- Holds the single front wheel of a robotic mower and swivels endlessly.
- Datum: the swivel axis at ground level; z up, mm.
- Wheel: ball-shaped, 58 across and 40 wide, on a 6 mm pin at z 29, 15 behind the swivel axis.
- Above: a ball bearing whose lower face is at z 76. Only its inner ring, 8 to 11.5 across, may be touched; the outer ring has a flange of 22.
- A 7.97 mm steel stem rises through that bearing and must turn with the fork.
- Loads at the wheel pin: 95 N down or rearward, 30 N sideways.
- Everything stays within 46 of the swivel axis.
- Wet grass, grit, fertiliser.
- Yearly need: 20,000.

The fork is stiff, wet and made in volume, so it is moulded in glass-filled nylon. Its legs draw downward, without slides.

The two cheeks are about 4 thick at the pin and leave 0.6 on each side of the wheel. They thicken toward the bridge. If one cheek takes the 30 N side load, the stress at its root is 30 × 34/137 mm³ = 7 MPa. The bridge's underside is at z 63, 5 above the wheel.

A boss rises from the bridge to the bearing. Its last millimetre is only 11.2 across, so it touches the inner ring and clears the flange. Three ribs brace the boss.

The stem's hole is cored, then reamed to 7.9 in a jig, which grips the stem by 0.07. The same jig drills the pin holes to 6.1, so that the wheel's axis stands square to the swivel.

The model, in FreeCAD:

```python
"""Caster fork. About the swivel."""

import math
import FreeCAD as App
import Part
from FreeCAD import Vector

TRAIL = 15
CASTER_R = 29
SHAFT_D = 8
CASTER_W, FORK_T, FORK_Z, FORK_TOP, CASTER_PIN = 40, 4, 63, 67, 6
SWIVEL_Z = 76  # lower face of the bearing over the fork


def slope(degrees):
    return math.tan(math.radians(degrees))


def polar(r, degrees):
    return r * math.cos(math.radians(degrees)), r * math.sin(math.radians(degrees))


def box_outline(length, width, z, grow=0.0):
    """A rectangle about the z axis at height z, grown all round."""
    x, y = length / 2 + grow, width / 2 + grow
    return Part.makePolygon([Vector(i * x, j * y, z) for i, j in ((-1, -1), (1, -1), (1, 1), (-1, 1), (-1, -1))])


def drafted(length, width, z0, z1, draft, grow=0.0):
    """A rectangle drawn from z0 to z1; it narrows toward z1 by the draft."""
    ends = [box_outline(length, width, z0, grow), box_outline(length, width, z1, grow - abs(z1 - z0) * slope(draft))]
    return Part.makeLoft(ends, True, True)


def across(wire, y0, y1):
    """A side profile, a wire at y = 0, drawn from y0 to y1."""
    return Part.Face(wire).extrude(Vector(0, y1 - y0, 0)).translated(Vector(0, y0, 0))


FORK_IN = CASTER_W / 2 + 0.6
FORK_OUT = FORK_IN + FORK_T
STEM_HOLE, AXLE_HOLE = SHAFT_D - 0.1, CASTER_PIN + 0.1


def tip(degrees):
    x, z = polar(8, degrees)
    return Vector(TRAIL + x, 0, CASTER_R + z)


side = Part.Wire([
    Part.Arc(tip(208), tip(270), tip(358)).toShape(),
    *Part.makePolygon([tip(358), Vector(25, 0, FORK_TOP), Vector(-13, 0, FORK_TOP), Vector(-12.8, 0, FORK_Z), tip(208)]).Edges,
])
fork = across(side, -30, 30).common(drafted(80, 2 * FORK_OUT, FORK_TOP, 15, 0.6, 0.35))
fork = fork.cut(drafted(80, 2 * FORK_IN, FORK_Z, 15, -0.6, -0.35))

boss = Part.makeCone(7.6, 7.4, SWIVEL_Z - FORK_TOP, Vector(0, 0, FORK_TOP - 1))
seat = Part.makeCylinder(5.6, 1, Vector(0, 0, SWIVEL_Z - 1))

rib_side = Part.makePolygon([Vector(x, 0, z) for x, z in (
    (6, FORK_TOP - 1), (22, FORK_TOP - 1), (22, FORK_TOP + 0.5), (6, SWIVEL_Z - 2), (6, FORK_TOP - 1))])
rib = across(rib_side, -1.2, 1.2).common(drafted(60, 2.4, FORK_TOP - 1, SWIVEL_Z, 1))
ribs = [rib.rotated(Vector(0, 0, 0), Vector(0, 0, 1), a) for a in (-90, 0, 90)]
fork = fork.fuse([boss, seat, *ribs]).removeSplitter()

stem_hole = Part.makeCylinder(STEM_HOLE / 2, SWIVEL_Z - FORK_Z, Vector(0, 0, FORK_Z))
axle_hole = Part.makeCylinder(AXLE_HOLE / 2, 60, Vector(TRAIL, -30, CASTER_R), Vector(0, 1, 0))
fork = fork.cut([stem_hole, axle_hole]).removeSplitter()

result = fork
Part.show(result)
```
